- Job: a check valve on the rear wall of a pool robot's water tub. It lets water out when the robot hangs tail down, and closes when the pump runs.
- Openings: five, each 38 mm wide and 20 mm high, 46 mm apart, in one row. The middle one is on the centre line.
- Fixing: four 3.9 mm screws, 32 and 95 mm to each side of the centre line, 20 mm above the middle of the openings. They pull 8 mm bosses of the outer cover toward the wall, which leaves 1.25 mm between boss and wall.
- Load: up to 0.04 bar of suction from inside.
- Room: 260 mm wide.
- Environment: chlorinated water.
- Number: 30,000 a year.

The valve must open under a little water and seal under a little suction, so a hanging sheet of soft rubber does it without a hinge. EPDM stands chlorinated water. A flat shape needs only a steel-rule die.

One sheet, 230 x 40 mm, covers all five openings. It overlaps the row by 4 mm at both ends and below. Its top edge lies 6 mm above the screws, and four 4.4 mm holes clear them.

The sheet is 1.5 mm thick. In the 1.25 mm gap under the bosses it is squeezed by 0.25 mm, so the top edge is held without washers. Below the screws it hangs free and can swing out along its whole width. Suction presses it on each opening with 0.004 N/mm² x 38 x 20 = 3 N, and the 8 mm bars between the openings support it.

CAD program (OpenSCAD, mm):

```openscad
// Rear flap. Hangs outside the tub's rear wall; the pump's suction shuts it.
//
// Drawn flat, with z = 0 against the wall and y pointing up it. The origin is on the centre line at the height of the
// screws, 20 mm above the middle of the openings. TAIL_SCREW_Z and SLUICE_Z are heights above the ground that the robot stands on.

$fn = 96;

CLEAR = 4.4;
TAIL_SCREW_Z = 112;
TAIL_SCREWS = [for (x = [-95, -32, 32, 95]) [x, TAIL_SCREW_Z]];
SLUICE_X = [-92, -46, 0, 46, 92];
SLUICE_Z = 92;
SLUICE = [38, 20];  // empty the tub when the robot hangs by its grip
FLAP_THICK = 1.5;

top = 6;
foot = SLUICE_Z - SLUICE[1] / 2 - 4 - TAIL_SCREW_Z;

module flap() {
    linear_extrude(FLAP_THICK)
        difference() {
            translate([0, (top + foot) / 2])
                offset(r = 3) offset(delta = -3)
                    square([2 * SLUICE_X[4] + SLUICE[0] + 8, top - foot], center = true);
            for (s = TAIL_SCREWS)
                translate([s[0], 0])
                    circle(d = CLEAR);
        }
}

flap();
```
